A therapy couch needs its padding: it is glued on a flat plywood board of 578 x 1,848 mm with 69 mm corner radii, and a cover 1 mm thick is stretched over it and down the board's edge. The board's top is 520 mm above the floor, and the finished couch may be up to 650 mm high so that patients can sit down on it. A patient of 120 kg lies on it or sits on its edge, several times a day, and 20 couches are built a year.

The padding must follow the board exactly, or the tight cover would show a step. So it gets the same outline, 578 x 1,848 mm with 69 mm corners.

I make it 44 mm thick. With the 1 mm cover, the couch then ends at 565 mm, which leaves 85 mm to the limit.

The upper edge is rounded to 12 mm all the way round. A square edge would fold the cover sharply just where people sit down and slide across it. The lower edge stays square, because it meets the board there and gives the glue its full width.

At 20 a year a foam mould is out of the question. The piece is routed from a slab, which cuts the outline and then rounds the edge with a shaped cutter while the slab lies flat.

The part in build123d (millimetres):

```python
"""Couch foam; z = 0 is its underside, which lies on the board's top, 520 mm above the floor."""

from functools import cache
from build123d import *

COUCH_L = 1850
COUCH_W = 580
COUCH_ROUND = 70
FOAM_T = 44
FOAM_ROUND = 12
VINYL_T = 1


def couch_outline(inset=VINYL_T):
    with BuildSketch() as outline:
        RectangleRounded(COUCH_W - 2 * inset, COUCH_L - 2 * inset, COUCH_ROUND - inset)
    return outline.sketch


@cache
def make_couch_foam():
    with BuildPart() as foam:
        extrude(couch_outline(), FOAM_T)
        fillet(foam.edges().group_by(Axis.Z)[-1], FOAM_ROUND)
    return foam.part


result = make_couch_foam()
```
